We need a guide for the lower end of a vertical ram that carries a cutting torch, 100 a year. The ram is hard-chromed, 29.96 mm in diameter, and slides 200 mm at 25 mm/s through a 38 mm bore in a 20 mm thick aluminium plate; with the torch hanging 121 mm to one side it leans on the guide with up to 170 N. Directly under the plate a rubber bellows has to be attached, whose cuff has a 45 mm bore and is held by a clip 6 mm wide; some dust gets past it, and nobody will oil the guide often.

The guide must run on chrome with little oil, and it must also hold a bellows. One turned piece in phosphor bronze does both.

The body is 38.08 mm in diameter and 20 mm long, so it fills the plate's bore with 0.08 mm of interference and needs no screws. Pressing it in closes the bore by about 0.05 mm. I therefore turn the bore to 30.10, which ends near 30.05 and leaves the ram 0.09 mm of play.

Below the plate a collar of 46 mm stops the press fit at the right depth. It also stretches the 45 mm cuff slightly, and its 12 mm height gives room for the 6 mm clip. The bore runs through the collar too, so the guide is 32 mm long. In the collar, which is not pressed, the bore stays near 30.10, so the ram leans on the 20 mm inside the plate. The pressure there is still only 170 / (30 × 20) = 0.28 MPa.

Chamfers of 0.5 mm at both ends of the bore help the ram in.

CAD program (CadQuery, mm):

```python
"""Ram bush."""

import cadquery as cq

LEAD_IN = 0.5
RAM_BUSH, RAM_BUSH_BORE = [(46, 12), (38.08, 20)], 30.1  # the press closes the bore by 0.05 inside the plate

(flange_d, flange_length), (body_d, body_length) = RAM_BUSH

result = (
    cq.Workplane("XY")
    .circle(flange_d / 2)
    .extrude(flange_length)
    .faces(">Z")
    .workplane()
    .circle(body_d / 2)
    .extrude(body_length)
    .faces(">Z")
    .workplane()
    .hole(RAM_BUSH_BORE)
    .faces("<Z or >Z")
    .edges()
    .chamfer(LEAD_IN)
)
```
